The crew of a survey boat checks the lamps on a sealed circuit board through a hatch, without opening the board's box. This part closes that box.
- Box rim: 100 × 130 mm outside, corners of 6 mm radius.
- Foam gasket on the rim, 9 mm wide, 3 mm thick when free. Along the long sides, between the posts, only its outer 3 mm rest on the box's wall and are squeezed. Solid posts at the screws stop it at 2 mm.
- Four M3 thumb screws, 16 mm long, at 88 × 118 mm about the centre, into threads that begin at the posts' tops. At least 6 mm of thread must engage.
- Between screws, the gasket may lose no more than a quarter of its 1 mm squeeze.
- Damp air, splashes, no direct sun.
- 24 a year.

The lamps must show, so the lid is clear acrylic, laser-cut from sheet to the rim's own outline.

Thickness is the one real choice. The posts hold the lid only at its corners, and the gasket pushes it up in between, over spans of up to 118 mm. Stiffness grows with the cube of thickness, so 8 mm is eight times as stiff as 4 mm. I expect it to lift about 0.1 mm, perhaps 0.2 mm after creep, within the allowed 0.25 mm; this is still to be tested. The 16 mm screws then have 8 mm left for their threads.

The four holes are 3.4 mm, drilled in a jig, with their centres 6 mm from the edges. The lid is flat and the same on both faces, so it can't be fitted wrongly.

The part in build123d (millimetres):

```python
"""Box lid."""

from build123d import *

CLEAR = {3: 3.4, 4: 4.5, 5: 5.5, 6: 6.6, 8: 9}  # clearance holes by thread
BOX = (100, 130, 72)
BOX_SCREWS = (88, 118)
BOX_LID_T = 8


def pairs(x, y):
    """The four corners of a centred pattern."""
    return [(i * x / 2, j * y / 2) for j in (-1, 1) for i in (-1, 1)]


with BuildPart() as lid:
    with BuildSketch():
        RectangleRounded(BOX[0], BOX[1], 6)
        with Locations(*pairs(*BOX_SCREWS)):
            Circle(CLEAR[3] / 2, mode=Mode.SUBTRACT)
    extrude(amount=BOX_LID_T)

result = lid.part
```
